Each of four fuse holders in a 500 V DC box, at up to 80 °C, needs an insulating body, 80,000 a year, at 17.8 mm pitch on a 35 mm rail with 1 mm lips; a 12 mm test finger must not reach live metal. In mm from the rail's middle and front face, v up and w outward, a 13.6 wide drawer swings 80° about v −18.5, w 38, with its 10.3 × 38 fuse at w 23, v −23 to 15, when shut. Clips take its caps at v 8.4 to 14.4 and −22.8 to −18.3; their tails enter 12.4 wide cages at v ±30.5 with M5 screws (9.5 heads) turned from the front, where copper 8.6 × 3.5 enters from above and a 2.6 ferrule from below, behind w 24; a sliding catch grips the lower lip, and a 1.3 cover closes the right side.

The works go in from the right, so every room opens towards the cover. That also lets the body leave its mould in one pull, with one slide for the screw wells. It is injection-moulded in flame-retardant PA6, which stands the 80 °C and can be welded to its cover.

Body and cover together are 17.7 mm wide. With skins of 1.3 mm, 15.1 mm remains for the 13.6 mm drawer.

The drawer swings on a 5 mm post moulded across the body. A second post at v −9.9, w 53.8 stops it at 80°. A curved wall about 40 mm from the pivot keeps the fuse from sliding out endwise.

The conductors enter through slots about 4 and 6 mm wide, too narrow for the test finger. Over each screw a web with a 7.2 mm hole lets the screwdriver in but holds the 9.5 mm head down. A fixed hook reaches 1.8 mm behind the rail's upper lip.

CAD program (FreeCAD, mm):

```python
"""Holder body. Its inside is open towards the cover, at z 7.55.

x is the brief's v and y its w, from the same datum; z runs right along the rail, from the holder's middle.
"""

import FreeCAD as App
import Part
from FreeCAD import Vector
from math import degrees, radians, sqrt, tan

LOW_DRAFT = 0.6
PLAY = 0.2
MODULE, NOSE, SHOULDER, HEEL, SCREW_HOLE = 17.8, 22.5, 44, -5, 7.2
RECESS, HOOK, LIP_SLOT = 17.65, 15.7, 1.2  # DIN foot
HALF = MODULE / 2 - 0.05
HOLDER_END, HOLDER_FRONT, SKIN, TERMINAL_V = 38, 58, 1.3, 30.5
CARRIER_HALF, CARRIER_FACE, NOTCH = 6.8, (-14.2, 4), 3.2
PIVOT = (-18.5, 38)
POST = 5
CARRIER_STOP = 80
INSIDE, SWEEP = HALF - SKIN, NOSE - SKIN - PIVOT[0]  # the carrier swings within this radius
FUSE_AT = (-4, 23)
STOP_SEAT = (17, FUSE_AT[1] + CARRIER_HALF + POST / 2 - PIVOT[1])  # from the pivot to the stop post, on the open carrier
STOP_POST = tuple(Vector(*PIVOT, 0) + App.Rotation(Vector(0, 0, 1), CARRIER_STOP).multVec(Vector(*STOP_SEAT, 0)))[:2]
HOLDER_POSTS = [PIVOT, STOP_POST, (TERMINAL_V + 0.5, 9.5), (-TERMINAL_V - 0.5, 9.5)]
SEAT = 24
CLIP_FLOOR = 8
CLIP_T = 0.8
CLIP_W = 6
BUS_JAWS, STRING_JAWS = (8.4, 14.4), (18.3, 22.8)  # from the holder's middle toward the clip's own terminal
SCREW_L = 10
SCREW_HEAD = (9.5, 3.7)
CATCH_W = 10
COMB_T = 1.5
FEED_NECK = (8.6, TERMINAL_V + 5.2)  # the copper from above: its width, and the v from which it is that wide
BLADE = (6, 2)


def arc(a, b, centre):
    """The short arc from a to b around a centre."""
    middle = ((a + b) * 0.5 - centre).normalize()
    return Part.Arc(a, centre + middle * (a - centre).Length, b).toShape()


def pull(points, start, end, centres={}):
    """Solid from a counterclockwise outline at z start to z end, narrowing by the draft.

    Inner corners become cones. centres holds the centre of each curved side, by the index of its first point.
    """
    up, drop = Vector(0, 0, 1), Vector(0, 0, end - start)
    narrowing = abs(end - start) * tan(radians(LOW_DRAFT))
    corners = [Vector(x, y, start) for x, y in points]
    count = len(corners)
    middles = {i: Vector(x, y, start) for i, (x, y) in centres.items()}

    def inward(i, corner):
        if i in middles:
            return (middles[i] - corner).normalize()
        return up.cross(corners[(i + 1) % count] - corners[i]).normalize()

    ends = []  # where the side before and the side after each corner reach the end plane
    for i, corner in enumerate(corners):
        before, after = inward((i - 1) % count, corner), inward(i, corner)
        foot = corner + drop
        if before.cross(after).z > -1e-6:
            meet = foot + (before + after) * (narrowing / (1 + before.dot(after)))
            ends.append((meet, meet))
        else:
            ends.append((foot + before * narrowing, foot + after * narrowing))

    faces, near, far = [], [], []
    for i, a in enumerate(corners):
        b = corners[(i + 1) % count]
        arrive, leave = ends[i]
        reach = ends[(i + 1) % count][0]
        if arrive is not leave:
            foot = a + drop
            angle = degrees((arrive - foot).getAngle(leave - foot))
            faces.append(Part.LineSegment(a, arrive).toShape().revolve(a, Vector(0, 0, -1), angle))
            far.append(arc(arrive, leave, foot))
        if i in middles:
            centre = middles[i]
            angle = degrees((a - centre).getAngle(b - centre))
            faces.append(Part.LineSegment(a, leave).toShape().revolve(centre, up, angle))
            near.append(arc(a, b, centre))
            far.append(arc(leave, reach, centre + drop))
        else:
            faces.append(Part.Face(Part.makePolygon([a, b, reach, leave, a])))
            near.append(Part.LineSegment(a, b).toShape())
            far.append(Part.LineSegment(leave, reach).toShape())
    faces += [Part.Face(Part.Wire(near)), Part.Face(Part.Wire(far))]
    solid = Part.Solid(Part.Shell(faces))
    if solid.Volume < 0:
        solid.reverse()
    return solid


def peg(d, at, start, end):
    """Round pin or hole from z start to z end, narrowing by the draft."""
    length = abs(end - start)
    return Part.makeCone(d / 2, d / 2 - length * tan(radians(LOW_DRAFT)), length,
                         Vector(*at, start), Vector(0, 0, end - start))


def holder_profile():
    """Side of a modular device: shoulders, nose and DIN foot."""
    hook = [(RECESS, 0), (RECESS, -LIP_SLOT), (HOOK, -LIP_SLOT), (HOOK, -3), (RECESS, HEEL)]
    side = [(HOLDER_END, HEEL), (HOLDER_END, SHOULDER), (NOSE, SHOULDER), (NOSE, HOLDER_FRONT)]
    right, left, bottom = CARRIER_FACE[1], CARRIER_FACE[1] - NOTCH, HOLDER_FRONT - SKIN
    notch = [(right, HOLDER_FRONT), (right, bottom), (left, bottom), (left, HOLDER_FRONT)]
    lower = [(RECESS, 0), (RECESS, HEEL)] + side
    return hook + side + notch + [(-v, w) for v, w in reversed(lower)]


def holder_openings():
    """(v from, v to, w from, w to, half width) of what the cover's pads close from the side."""
    near, far, window = TERMINAL_V - 5, TERMINAL_V + 5, (HOLDER_FRONT - SKIN, HOLDER_FRONT, CARRIER_HALF + PLAY)
    return [(CARRIER_FACE[0] - 0.3, CARRIER_FACE[1] - NOTCH, *window), (CARRIER_FACE[1], 16.5, *window),
            (-HOLDER_END, -RECESS, HEEL + SKIN, 0.1 - LIP_SLOT, CATCH_W / 2 + PLAY),  # guides the catch
            *[(s * near, s * far, SEAT - 7.4, SEAT + 9, 6.45) for s in (1, -1)],  # the cages rise and fall here
            *[(s * (near - SKIN), s * near, CLIP_FLOOR - CLIP_T / 2, SEAT + 6.5, CLIP_W / 2 + PLAY) for s in (1, -1)],  # clips' tails
            (far, HOLDER_END, SEAT - COMB_T - BLADE[1] - PLAY, SEAT + PLAY, FEED_NECK[0] / 2 + PLAY),  # mouth for the copper from above, too low for a finger
            (-HOLDER_END, -far, SEAT - 4.2, SEAT + 1.6, 2.9)]  # lead's mouth, too narrow for a finger


def room(x0, x1, y0, y1, half=INSIDE):
    """A hollow between two x and two y, as wide as given at its bottom."""
    x0, x1 = min(x0, x1), max(x0, x1)
    g = (INSIDE + half) * tan(radians(LOW_DRAFT))
    return pull([(x0 - g, y0 - g), (x1 + g, y0 - g), (x1 + g, y1 + g), (x0 - g, y1 + g)], INSIDE, -half)


inner, ceiling, floor, wall = HOLDER_END - SKIN, SHOULDER - SKIN, CLIP_FLOOR - CLIP_T / 2, TERMINAL_V - 5 - SKIN
nose, front, rib, head = NOSE - SKIN, HOLDER_FRONT - SKIN, BUS_JAWS[1] + PLAY, SEAT + CLIP_T + SCREW_L + SCREW_HEAD[1] + PLAY
grow = 2 * INSIDE * tan(radians(LOW_DRAFT))  # from the bottom of a room to its mouth

# its curved wall keeps the fuse in the pocket, 39 from the carrier's foot
bend = PIVOT[1] - sqrt((SWEEP + grow) ** 2 - (rib + grow - PIVOT[0]) ** 2)
step = (PLAY - STRING_JAWS[0] + grow, BUS_JAWS[0] - PLAY - grow)  # the clips stand against this step
chamber = pull([(-wall - grow, floor - grow),
                (step[0], floor - grow), (step[0], floor + 2 - grow),
                (step[1], floor + 2 - grow), (step[1], floor - grow),
                (rib + grow, floor - grow), (rib + grow, bend),
                (nose + grow, PIVOT[1]), (nose + grow, front + grow),
                (-nose - grow, front + grow), (-nose - grow, ceiling + grow),
                (-wall - grow, ceiling + grow)], INSIDE, -INSIDE, {6: PIVOT})

sweep = Part.makeCone(SWEEP + SKIN, SWEEP + SKIN - grow, 2 * INSIDE, Vector(*PIVOT, -INSIDE))
sweep.rotate(Vector(*PIVOT, 0), Vector(0, 0, 1), 180)  # keeps the seam out of the duct
duct = room(rib + SKIN, wall, floor, ceiling).cut(sweep)

rooms = [chamber, duct,
         room(rib - 1, rib + 2, floor, floor + 1.5),  # the upper clip's tail passes here
         room(-RECESS, RECESS, SKIN, floor - SKIN)]
for v0, v1, w0, w1, half in holder_openings():
    rooms.append(room(v0, v1, w0, w1, half))
for s in (1, -1):
    for w0, w1 in ((SEAT + 8, head), (head + SKIN, ceiling)):  # the web between them keeps the screw down
        rooms.append(room(s * (TERMINAL_V - 5), s * (TERMINAL_V + 5), w0, w1))
    rooms.append(room(s * (RECESS - 1), s * wall, 3.5, floor - SKIN))
    rooms.append(room(s * (wall + 2 * SKIN), s * inner, 3.5, SEAT - 7.4 - SKIN))
    rooms.append(room(s * (RECESS + SKIN), s * inner, HEEL + SKIN, 2.2))

p = pull(holder_profile(), INSIDE, -HALF)
for hollow in rooms:
    p = p.cut(hollow)
for s in (1, -1):
    p = p.cut(Part.makeCylinder(SCREW_HOLE / 2, SHOULDER + 2 - head, Vector(s * TERMINAL_V, head - 1, 0), Vector(0, 1, 0)))
p = p.removeSplitter()
for at in HOLDER_POSTS:
    p = p.fuse(peg(POST + 2 * INSIDE * tan(radians(LOW_DRAFT)), at, -INSIDE, INSIDE))
for at in HOLDER_POSTS:
    p = p.cut(peg(2.6, at, INSIDE, 0))
    p = p.cut(peg(2.6, at, -HALF, -SKIN))

result = p.removeSplitter()
Part.show(result)
```
